The base anchors to the floor a robot arm for payloads of 25 kg, indoors and under drips; 300 are needed a year. Measured from the slewing axis at floor level (y rearward), it meets four M16 anchors on a 450 mm square and two 12 mm dowels at x ±225; a reducer's fixed hub, 170 across, at z 335, with nine M12 on a 124 circle (threes at 19° steps about 30, 150 and 270°) and an 8 mm pin at y 62; a cable tube's 84 × 5 flange at z 324, with four M5 on 68 at 45°; a 30 mm stop pin at y 186, standing on z 240 and held by an M8 from below; and a 240 × 194 socket plate at y 168, z 122, with six M5 on a 220 × 174 rectangle and midway along its long sides. Round the hub turns the reducer's case, 200 across from z 342 up; its screw heads pass over the base at z 362, and a stop tooth at z 364, out to a radius of 199. An 8 mm pin at x 128, y -180 locks the turning part at zero, and four M12 lifting eyes sit on a 354 × 340 rectangle at z 368. Tilting reaches 1.5 kN m at rest and 10 kN m in an overrun, and the pin can take 24 kN at z 373.

The load comes in at a small hub high up and leaves at four wide-set anchors; with the arm over a corner, 10 kN m across the 636 mm diagonal is 16 kN on one of them. A hollow box with a well inside suits ductile iron, sand cast round cores at 300 a year.

The box is 324 mm square with 7 mm walls, on a foot 510 square and 14 thick. Eight ribs run from the well to the walls and corners, so that the hub's moment does not bend the well's floor alone. That floor is 25 mm thick under the hub, with spot faces below for the M12 heads.

The stop pin stands in a boss that spreads into the rear wall, with 50 mm of seat. Two 8 mm bores slope from the well out through the side walls and drain it. Foot, screw seats, hub seat, tube seat and socket pad are milled; apart from the holes, the rest stays as cast and is painted.

The part in build123d (millimetres):

```python
"""Base."""

import math
from functools import cache
from typing import NamedTuple
from build123d import *

PITCH = {3: 0.5, 4: 0.7, 5: 0.8, 6: 1, 8: 1.25, 10: 1.5, 12: 1.75, 16: 2}
CLEARANCE = {3: 3.4, 4: 4.5, 5: 5.5, 6: 6.6, 8: 9, 10: 11, 12: 13.5, 16: 18}
TAP_RUNOUT = 3  # pitches drilled beyond a blind thread
DRILL_POINT, JIG_POINT = (0.5 / math.tan(math.radians(angle / 2)) for angle in (140, 118))  # the points of carbide and of steel drills, per mm of drill
EDGE_BREAK, CAST_BREAK = 0.5, 2  # the chamfer round a machined face; the round or chamfer that is cast on where no cutter reaches


class Holes(NamedTuple):
    """Like holes in one face, whose normal points out of the metal. kind: drill, tap or ream. head: a counterbore (across, high) over the face. pitch: of a fine thread.
    sunk: how many of a hole's mouths lie open to the hand, and are countersunk."""
    name: str
    face: Plane
    points: list
    d: float
    depth: float
    kind: str = "drill"
    through: bool = False
    head: tuple = None
    pitch: float = None
    point: float = DRILL_POINT
    sunk: int = 0


class Seat(NamedTuple):
    """A round recess under the origin of a face, with its lead-in chamfer; fit: H7."""
    name: str
    face: Plane
    d: float
    depth: float
    lead: float = 0
    fit: bool = False


class Gear(NamedTuple):
    """Involute teeth of 20 degrees between two heights; one tooth points along +X."""
    module: float
    teeth: int
    low: float
    high: float

    @property
    def pitch(self):
        return self.module * self.teeth / 2

    @property
    def tip(self):
        return self.pitch + self.module

    @property
    def backlash(self):
        return 0.05 * self.module


def facing(way, x=0, y=0, z=0):
    """The plane through x, y, z that faces that way, seen from outside: its second axis is Z, or Y on level faces."""
    normal, across = {"+X": ((1, 0, 0), (0, 1, 0)), "-X": ((-1, 0, 0), (0, -1, 0)), "+Y": ((0, 1, 0), (-1, 0, 0)),
                      "-Y": ((0, -1, 0), (1, 0, 0)), "+Z": ((0, 0, 1), (1, 0, 0)), "-Z": ((0, 0, -1), (-1, 0, 0))}[way]
    return Plane((x, y, z), across, normal)


def polar(r, degrees):
    return r * math.cos(math.radians(degrees)), r * math.sin(math.radians(degrees))


def ring(across, count, start=0):
    return [polar(across / 2, start + 360 * k / count) for k in range(count)]


def clusters(across, middles, count, step):
    return [polar(across / 2, middle + step * (k - (count - 1) / 2)) for middle in middles for k in range(count)]


def corners(wide, high, u=0, v=0):
    return [(u + a * wide / 2, v + b * high / 2) for a, b in ((-1, -1), (1, -1), (1, 1), (-1, 1))]


def passing(name, tapped, face, depth, head=None):
    """The clearance holes for the screws of a group of tapped holes."""
    return Holes(name, face, tapped.points, CLEARANCE[tapped.d], depth, through=True, head=head)


def ports(name, face, points, wall):
    """Holes for taper plugs DIN 906 M8 x 1."""
    return Holes(name, face, points, 8, wall, "tap", True, pitch=1)


def earth_stud(face, point, thread, sunk, through=False):
    """An M5 thread under a spot face, which is masked and stays bare of paint."""
    return Holes("earth stud", face, [point], 5, thread, "tap", through, (16, sunk))


def mastering(face, point, d, depth, through=False, sunk=0):
    """One pin through this hole and its match in the turning part above sets the slewing axis, J1, at zero."""
    return Holes("mastering hole", face, [point], d, depth, "ream", through, point=JIG_POINT, sunk=sunk)


class Cycloidal(NamedTuple):
    rating: str
    output: int
    core: int  # the carrier inside its main bearings
    carrier_long: int
    front: int  # where the case starts
    flange: tuple  # across, from, to
    pilot: int
    long: int
    case_bolts: tuple  # points, thread
    carrier_holes: Holes
    dowel: Holes
    seals: tuple  # O-ring grooves in the carrier and in the case
    pins: int
    crank: Gear
    cranks: tuple  # their angles
    pinion_teeth: int
    grams: tuple  # case, carrier, a main bearing, a crank

    @property
    def crank_out(self):
        return self.crank.module * (self.crank.teeth + self.pinion_teeth) / 2

    @property
    def ratio(self):
        return 1 + self.pins * self.crank.teeth / self.pinion_teeth


OUTPUT = facing("-Z")
DOWEL, DOWEL_LONG = 8, 16
J1_GEAR = Cycloidal("hollow cycloidal reducer, 980 N m, ratio 36.4", 170, 160, 60, 7, (250, 37, 60), 200, 72, (ring(230, 12, 15), 10),
                    Holes("carrier", OUTPUT, clusters(124, (30, 150, 270), 3, 19), 12, 22, "tap"), Holes("dowel", OUTPUT, [(0, 62)], DOWEL, 9, "ream"),
                    (97, 207), 72, Gear(1.5, 28, 62, 72), (90, 210, 330), 57, (7400, 9500, 450, 240))
FOOT, FOOT_THICK, FOOT_CORNER = 510, 14, 25
ANCHORS = 450
BOX, BASE_WALL = 324, 7
DECK, DECK_TOP, DECK_THICK = 410, 360, 10
SKIRT_FRONT, SKIRT_SIDE, SKIRT_RETURN = 330, 310, 45  # the deck's rim: its lower edge in front and at the sides, and how far the side rim turns in
EYE_PAD, EYE_PAD_HIGH = 44, 8
EYES = corners(DECK - 56, DECK - 70)
PORT, PORT_UP, PORT_COLLAR = 56, 170, 32
TUB, TUB_FLOOR, TUB_UNDER, TUB_FOOT = 216, 340, 310, 156  # the well that holds the J1 reducer
BASE_RIBS, BASE_RIB_END = 8, 240  # from the well to the walls and the corners, and how low they reach there
J1_FACE = 335
WINDOW, WINDOW_UP, WINDOW_PAD = (196, 150), 122, 6  # for the connector plate
PLATE = (240, 194)
BACK = facing("+Y", 0, BOX / 2 + WINDOW_PAD, WINDOW_UP)
STOP_OUT = 186
STOP_PIN = 30
STOP_PIN_SPAN = (240, 382)
STOP_BOSS, STOP_BOSS_SPAN, STOP_NOTCH = 54, (230, 290), 112
J1_TUBE_BORE = 44
J1_TUBE_FLANGE = (84, 5)
J1_TUBE_FOOT = 324
ANCHOR_HOLES = Holes("anchor holes", facing("+Z", z=FOOT_THICK), corners(ANCHORS, ANCHORS), CLEARANCE[16], FOOT_THICK, through=True)
FOOT_DOWELS = Holes("foot dowel holes", facing("-Z"), ring(ANCHORS, 2), 12, FOOT_THICK, "ream", True, sunk=2)
EYE_HOLES = Holes("lifting eye holes", facing("+Z", z=DECK_TOP + EYE_PAD_HIGH), EYES, 12, EYE_PAD_HIGH + DECK_THICK, "tap", True, sunk=1)
FRONT_HOLES = Holes("bracket holes", facing("-Y", y=-BOX / 2), [(u, 225 + 20 * k) for u in (-15, 15) for k in range(4)], 6, BASE_WALL, "tap", True, sunk=1)
DECK_HOLES = ports("deck tooling holes", facing("+Z", z=DECK_TOP), corners(280, 170), DECK_THICK)  # plugged
DRAIN, DRAIN_BOSS, DRAIN_FALL, DRAIN_LONG = 8, 18, 35, 84  # from the floor of the well, down inside a rib and out through each side wall
WELL_DRAINS = [Holes("well drain", Plane((side * (TUB / 2 - DRAIN), 0, TUB_FLOOR + 5), (0, 1, 0), (side * out, 0, -down)).offset(DRAIN_LONG), [(0, 0)], DRAIN, DRAIN_LONG, through=True)
               for side in (-1, 1) for out, down in [polar(1, DRAIN_FALL)]]
PLATE_HOLES = Holes("connector plate holes", BACK, corners(PLATE[0] - 20, PLATE[1] - 20) + [(0, v * (PLATE[1] / 2 - 10)) for v in (-1, 1)], 5, BASE_WALL + WINDOW_PAD, "tap", True)
STOP_HOLE = Holes("stop pin seat", facing("+Z", z=STOP_PIN_SPAN[0]), [(0, STOP_OUT)], CLEARANCE[8], STOP_PIN_SPAN[0] - STOP_BOSS_SPAN[0], through=True,
                  head=(STOP_PIN, STOP_BOSS_SPAN[1] - STOP_PIN_SPAN[0]))
EARTH_EAR, EARTH_SUNK = 26, 9  # in a corner of the window
BASE_EARTH_HOLE = earth_stud(BACK.offset(-EARTH_SUNK), (12 - WINDOW[0] / 2, 12 - WINDOW[1] / 2), 12, EARTH_SUNK, True)
J1_MASTER = (128, -180)
BASE_MASTER = mastering(facing("+Z", z=DECK_TOP), J1_MASTER, DOWEL, DECK_THICK, True, sunk=1)
J1_PILOT = Seat("J1 carrier pilot", facing("+Z", z=TUB_FLOOR), J1_GEAR.output, TUB_FLOOR - J1_FACE, 1, True)
J1_TUBE_SEAT = Seat("cable tube seat", facing("+Z", z=J1_FACE), J1_TUBE_FLANGE[0], J1_FACE - J1_TUBE_FOOT, 0.5, True)
J1_TUBE_HOLES = Holes("cable tube holes", facing("+Z", z=J1_TUBE_FOOT), ring(68, 4, 45), 5, 9, "tap")
J1_OUTLET = ports("J1 grease outlet", facing("-Z", z=TUB_UNDER), [(0, 35)], J1_TUBE_FOOT - TUB_UNDER)
CARRIER_SPOT = (24, 2)
J1_CARRIER_HOLES = passing("J1 carrier holes", J1_GEAR.carrier_holes, facing("-Z", z=TUB_UNDER + CARRIER_SPOT[1]), J1_FACE - TUB_UNDER - CARRIER_SPOT[1], CARRIER_SPOT)
J1_DOWEL_HOLE = Holes("J1 dowel hole", facing("+Z", z=J1_FACE), J1_GEAR.dowel.points, DOWEL, DOWEL_LONG / 2, "ream")


def outline(points):
    """A flat face through points (u, v); a third number rounds that corner."""
    ends = []
    for before, (u, v, *radius), after in zip(points[-1:] + points[:-1], points, points[1:] + points[:1]):
        p = Vector(u, v)
        if radius:
            a, b = (Vector(*before[:2]) - p).normalized(), (Vector(*after[:2]) - p).normalized()
            half = math.radians(a.get_angle(b)) / 2
            back = radius[0] / math.tan(half)
            ends.append((p + a * back, p + (a + b).normalized() * (radius[0] / math.sin(half) - radius[0]), p + b * back))
        else:
            ends.append((p,))
    edges = []
    for here, following in zip(ends, ends[1:] + ends[:1]):
        if len(here) == 3:
            edges.append(Edge.make_three_point_arc(*here))
        if (here[-1] - following[0]).length > 1e-6:
            edges.append(Edge.make_line(here[-1], following[0]))
    face = Face(Wire(edges))
    return face if face.normal_at().Z > 0 else -face


def spin(profile, plane=Plane.XY, mode=Mode.ADD):
    """Revolves a profile of (radius, height) about the plane's normal."""
    revolve(plane * (Plane.XZ * outline(profile)), Axis(plane.origin, plane.z_dir), mode=mode)


def disc(plane, across, low, high, mode=Mode.ADD):
    spin([(0, low), (across / 2, low), (across / 2, high), (0, high)], plane, mode)


def slab(plane, points, low, high, mode=Mode.ADD, taper=0):
    """Extrudes an outline between two heights over the plane."""
    face = points if isinstance(points, Face) else outline(points)
    extrude(plane.offset(low) * face, high - low, plane.z_dir, taper=taper, mode=mode)


def oblong(wide, high, radius, u=0, v=0):
    return [(*p, radius) for p in corners(wide, high, u, v)]


def drill(*groups):
    for holes in groups:
        r = holes.d / 2
        profile = [(0, holes.head[1]), (holes.head[0] / 2, holes.head[1]), (holes.head[0] / 2, 0)] if holes.head else [(0, 0)]
        profile += [(r + EDGE_BREAK, 0), (r, -EDGE_BREAK)] if holes.sunk else [(r, 0)]
        profile += [(r, EDGE_BREAK - holes.depth), (r + EDGE_BREAK, -holes.depth)] if holes.sunk == 2 else [(r, -holes.depth)]
        if holes.through:
            profile += [(0, -holes.depth)]
        elif holes.kind != "tap":
            profile += [(0, -holes.depth - holes.point * holes.d)]
        else:
            core, more = holes.d - PITCH[holes.d], TAP_RUNOUT * PITCH[holes.d]
            profile += [(core / 2, -holes.depth), (core / 2, -holes.depth - more), (0, -holes.depth - more - holes.point * core)]
        hole = Solid.revolve(Plane.XZ * outline(profile), 360, Axis.Z)
        add([hole.moved(holes.face.location * Pos(*point)) for point in holes.points], mode=Mode.SUBTRACT)


def bore(*seats):
    for seat in seats:
        r = seat.d / 2
        spin([(0, 0), *[(r + seat.lead, 0)] * bool(seat.lead), (r, -seat.lead), (r, -seat.depth), (0, -seat.depth)], seat.face, Mode.SUBTRACT)


def rims(shape, plane, inner=False):
    """The outlines of a shape's faces in that plane; with inner, those of their openings."""
    faces = [face for face in shape.faces().filter_by(plane) if abs(plane.to_local_coords(face.center()).Z) < 0.01 and face.normal_at().dot(plane.z_dir) > 0]
    return [wire for face in faces for wire in (face.inner_wires() if inner else [face.outer_wire()])]


def break_edges(shape, *planes, inner=False):
    chamfer([edge for plane in planes for wire in rims(shape, plane, inner) for edge in wire.edges()], EDGE_BREAK)


def stop_boss():
    """From above: it spreads toward the wall."""
    wall, r = BOX / 2 - 2, STOP_BOSS / 2
    return [(-r - 26, wall), (r + 26, wall), (r - 8, STOP_OUT + r, r - 4), (8 - r, STOP_OUT + r, r - 4)]


@cache
def base_outside():
    with BuildPart() as base:
        slab(Plane.XY, oblong(FOOT, FOOT, FOOT_CORNER), 0, FOOT_THICK)
        fillet(base.edges().group_by(Axis.Z)[-1], 2)
        chamfer(base.edges().group_by(Axis.Z)[0], CAST_BREAK)
        with BuildPart() as deck:
            slab(Plane.XY, oblong(DECK, DECK, 12), SKIRT_SIDE, DECK_TOP)
            fillet(deck.edges().group_by(Axis.Z)[-1], 5)
            slab(Plane.XY, oblong(DECK - 2 * BASE_WALL, DECK - 2 * BASE_WALL, 5), SKIRT_SIDE, DECK_TOP - DECK_THICK, Mode.SUBTRACT)
            slab(facing("-Y"), oblong(DECK - 2 * SKIRT_RETURN, 60, 5, 0, SKIRT_FRONT - 30), -DECK, DECK, Mode.SUBTRACT)
        slab(Plane.XY, oblong(BOX, BOX, 8), FOOT_THICK, DECK_TOP - DECK_THICK)
        fillet([e for e in base.edges() if round(e.center().Z, 1) in (FOOT_THICK, DECK_TOP - DECK_THICK) and max(abs(e.center().X), abs(e.center().Y)) < BOX / 2 + 1], 3)
        for side in (-1, 1):  # ribs under the deck's sides
            rib = [(side * (BOX / 2 - 2), SKIRT_SIDE - 45), (side * (DECK / 2 - 4), SKIRT_SIDE + 2), (side * (DECK / 2 - 4), DECK_TOP - 5), (side * (BOX / 2 - 2), DECK_TOP - 5)]
            for y in (-100, 100):
                slab(facing("-Y", y=y), rib, -BASE_WALL / 2, BASE_WALL / 2)
        for x, y in EYES:
            slab(facing("+Z", x, y, DECK_TOP), oblong(EYE_PAD, EYE_PAD, 5), -2, EYE_PAD_HIGH, taper=3)
        slab(Plane.XY, oblong(STOP_NOTCH, DECK, 6, 0, (BOX + DECK) / 2 + 3), SKIRT_SIDE, DECK_TOP, Mode.SUBTRACT)
        slab(Plane.XY, stop_boss(), *STOP_BOSS_SPAN)
        slab(BACK, oblong(*PLATE, 10), -WINDOW_PAD - 1, 0)
    return base.part


def earth_ear():
    u, v = BASE_EARTH_HOLE.points[0]
    return oblong(EARTH_EAR + 8, EARTH_EAR + 8, EARTH_EAR / 2, u - 4, v - 4)


@cache
def base_room():
    inside = BOX - 2 * BASE_WALL
    with BuildPart() as room:
        slab(Plane.XY, oblong(inside, inside, 4), -10, DECK_TOP - DECK_THICK)
        fillet(room.edges().group_by(Axis.Z)[-1], 3)
        spin([(0, TUB_UNDER), (TUB_FOOT / 2, TUB_UNDER, 4), (TUB / 2 + 8, TUB_FLOOR - 8, 10), (TUB / 2 + 8, DECK_TOP), (0, DECK_TOP)], mode=Mode.SUBTRACT)
        for turn in range(0, 360, 360 // BASE_RIBS):
            wall = BOX / 2 / max(map(abs, polar(1, turn)))
            rib = [(TUB_FOOT / 2 - 4, TUB_UNDER + 2), (TUB_FOOT / 2, TUB_UNDER - 8, 8), (wall, BASE_RIB_END), (wall, DECK_TOP), (TUB_FOOT / 2 - 4, DECK_TOP)]
            slab(Plane.XZ.rotated((0, 0, turn)), rib, -BASE_WALL / 2, BASE_WALL / 2, Mode.SUBTRACT)
        for drain in WELL_DRAINS:
            disc(drain.face, DRAIN_BOSS, -DRAIN_LONG, 0, Mode.SUBTRACT)
        port = facing("-Y", 0, -BOX / 2, PORT_UP)
        spin([(0, 0), (PORT / 2 + BASE_WALL, 0), (PORT / 2 + BASE_WALL, -PORT_COLLAR, 3), (0, -PORT_COLLAR)], port, Mode.SUBTRACT)
        disc(port, PORT, -PORT_COLLAR - 1, 10)
        slab(BACK, oblong(*WINDOW, 14), -30, 10)
        slab(BACK, earth_ear(), -EARTH_SUNK - BASE_EARTH_HOLE.depth, 2 - EARTH_SUNK, Mode.SUBTRACT)
        spin([(0, TUB_UNDER - 10), (J1_TUBE_BORE / 2 + 2, TUB_UNDER - 10), (J1_TUBE_BORE / 2 + 2, TUB_FLOOR), (TUB / 2, TUB_FLOOR, 5), (TUB / 2, DECK_TOP + 10), (0, DECK_TOP + 10)])
    return room.part


with BuildPart() as base:
    add(base_outside())
    add(base_room(), mode=Mode.SUBTRACT)
    break_edges(base.part, BACK)
    break_edges(base.part, FOOT_DOWELS.face, BACK, inner=True)
    bore(J1_PILOT, J1_TUBE_SEAT)
    drill(ANCHOR_HOLES, FOOT_DOWELS, EYE_HOLES, FRONT_HOLES, DECK_HOLES, *WELL_DRAINS, PLATE_HOLES, STOP_HOLE, BASE_EARTH_HOLE, BASE_MASTER, J1_TUBE_HOLES, J1_OUTLET, J1_CARRIER_HOLES, J1_DOWEL_HOLE)

result = base.part
```
